We need the outer skin for the control panel of a laboratory shaker. It labels and covers eight keys and frames the display. The panel slopes at 45 degrees. The datum is on its centre line: x across, y up the slope, heights from the support face.

- Housing bed: 0.254 mm deep, 181.6 mm wide, between arcs of R620.3 (crest y 55.3) and R300.3 (lowest point y -52.3). Corners R10.3 above, R16.3 below. Bonding ledge 3.4 mm wide all round.
- Adhesive spacer inside the ledge: 23 mm openings at (±64, ±20), 20.5 mm at (±25, -20), (0, -5) and (0, -35).
- Snap dome in each opening: 12 mm across, crown 0.45 mm high, 2.5 N, 0.55 mm travel.
- Display pane: 85 x 24.5 mm at (0, 21), flush with the support face, over an 80 x 19.5 mm housing opening.

Gloved users must feel the click. Spills stay out; 70% ethanol wipes it daily. Build rate: 1,000 a year.

The skin has to bend at every key yet seal the panel, so it is one printed polycarbonate film, embossed hot and then trimmed. At 0.254 mm (0.010 inch) it fills the bed's depth and leaves no raised edge for a cloth to catch.

Each key gets a hollow pillow 0.5 mm high. The dome's crown stands 0.45 mm high, so 0.05 mm stays free and the film does not preload it. The pillows are 17 mm across at the four outer keys and 14.5 mm at the arrows. That leaves a 3 mm ring of unbonded film inside each spacer opening, which flexes so that the click comes through. Their flanks lean at 45 degrees and lift straight off the embossing plate.

The outline is 0.3 mm inside the bed all round, which leaves 3.1 mm bonded to the ledge. The window is cut out, because the pane already closes it. At 78 x 17.5 mm it overlaps the pane by 3.5 mm for the seal and hides the housing opening's edge by 1 mm.

Ethanol on the flexing rings is still to be tested.

The model, in FreeCAD:

```python
"""Key film. Printed polycarbonate film with a pillow over each dome."""

import math

import FreeCAD as App
import Part
from FreeCAD import Vector

PAD_W, PAD_TOP, PAD_TOP_R, PAD_LOW, PAD_LOW_R, PAD_CORNERS = 181, 55, 620, -52, 300, (10, 16)
FILM_T = 0.254
KEY_X, KEY_Y, KEY_D, ARROW_X, ARROW_Y, ARROW_D = 64, 20, 17, 25, 15, 14.5
KEYS = [(x, y, KEY_D) for x in (KEY_X, -KEY_X) for y in (-KEY_Y, KEY_Y)] + [(x, y - KEY_Y, ARROW_D) for x, y in ((-ARROW_X, 0), (ARROW_X, 0), (0, ARROW_Y), (0, -ARROW_Y))]
EMBOSS = 0.5
WINDOW_Y, WINDOW_W, WINDOW_H = 21, 78, 17.5


def corner(arc_y, arc_r, r, side):
    """Right-hand corner round: its end on the arc, its middle and its end on the straight side."""
    x = PAD_W / 2 - r
    y = arc_y + side * math.sqrt((arc_r - r) ** 2 - x ** 2)
    a = math.atan2(y - arc_y, x)
    return (
        Vector(arc_r * math.cos(a), arc_y + arc_r * math.sin(a), 0),
        Vector(x + r * math.cos(a / 2), y + r * math.sin(a / 2), 0),
        Vector(PAD_W / 2, y, 0),
    )


def flip(p):
    return Vector(-p.x, p.y, p.z)


def keypad_outline():
    t1, t2, t3 = corner(PAD_TOP - PAD_TOP_R, PAD_TOP_R, PAD_CORNERS[0], 1)
    b1, b2, b3 = corner(PAD_LOW + PAD_LOW_R, PAD_LOW_R, PAD_CORNERS[1], -1)
    curves = [
        Part.Arc(flip(t1), Vector(0, PAD_TOP, 0), t1),
        Part.Arc(t1, t2, t3),
        Part.LineSegment(t3, b3),
        Part.Arc(b3, b2, b1),
        Part.Arc(b1, Vector(0, PAD_LOW, 0), flip(b1)),
        Part.Arc(flip(b1), flip(b2), flip(b3)),
        Part.LineSegment(flip(b3), flip(t3)),
        Part.Arc(flip(t3), flip(t2), flip(t1)),
    ]
    return Part.Face(Part.Wire([c.toShape() for c in curves]))


film = keypad_outline().extrude(Vector(0, 0, FILM_T))

window = Part.makeBox(WINDOW_W, WINDOW_H, FILM_T, Vector(-WINDOW_W / 2, WINDOW_Y - WINDOW_H / 2, 0))
window = window.makeFillet(1.2, [e for e in window.Edges if e.BoundBox.ZLength > FILM_T / 2])
film = film.cut(window)

for x, y, d in KEYS:
    pillow = Part.makeCone(d / 2, d / 2 - EMBOSS, EMBOSS, Vector(x, y, FILM_T))
    hollow = Part.makeCone(d / 2, d / 2 - EMBOSS, EMBOSS, Vector(x, y, 0))
    film = film.fuse(pillow).cut(hollow)

result = film.removeSplitter()
Part.show(result)
```
